- Protects a drone arm's wires where they leave the tube and enter the motor pod.
- The way through the pod is a 14 mm hole in a 2 mm milled wall. On the tube's side it opens into a 20.1 mm bore.
- The arm tube, 20 mm outside and 18 mm inside, ends nominally 1.4 mm from that wall.
- A plug of 10.2 x 5.2 mm on the end of the loom must pass through.
- The wires shift a little with vibration. A rubber grip, 10 mm inside the tube's end, keeps the pull of the folding arm from them here. There is no other load.
- It must stay put without glue, and come out when the tube is drawn.
- Rain can reach it.
- 600 a year, six in each aircraft.

The plug measures 11.4 mm across its corners, so the bore is 12 mm. In a 14 mm hole that leaves a wall of 0.85 mm on a 13.7 mm spigot. The spigot is 2.5 mm long and stands 0.5 mm past the milled wall, which keeps the wires off its edge.

A flange holds it: 19.6 mm across and 1 mm thick, lying in the 20.1 mm bore. The tube's end traps it there with 0.4 mm to spare for the sawn length, so neither glue nor a clip is needed.

Both mouths are rounded, 0.6 mm toward the tube and 0.3 mm toward the pod.

PA12 is smooth enough for the wires and takes no harm from rain. The bush is small enough to be printed in batches among larger parts, so 600 a year do not call for a mould.

The part in CadQuery (millimetres):

```python
"""Loom bush. Lines the way from the tube into the pod; its flange, on z = 0, is trapped behind the tube"""

import cadquery as cq

TUBE_D = 20
POD_WAY = 14
BUSH_T, BUSH_L, BUSH_BORE = 1, 3.5, 12

result = (
    cq.Workplane("XY")
    .circle((TUBE_D - 0.4) / 2)
    .extrude(BUSH_T)
    .faces("<Z")
    .workplane()
    .circle((POD_WAY - 0.3) / 2)
    .extrude(BUSH_L - BUSH_T)
    .faces("<Z")
    .workplane()
    .hole(BUSH_BORE)
    .faces(">Z")
    .edges(cq.selectors.RadiusNthSelector(0))
    .fillet(0.6)
    .faces("<Z")
    .edges(cq.selectors.RadiusNthSelector(0))
    .fillet(0.3)
)
```
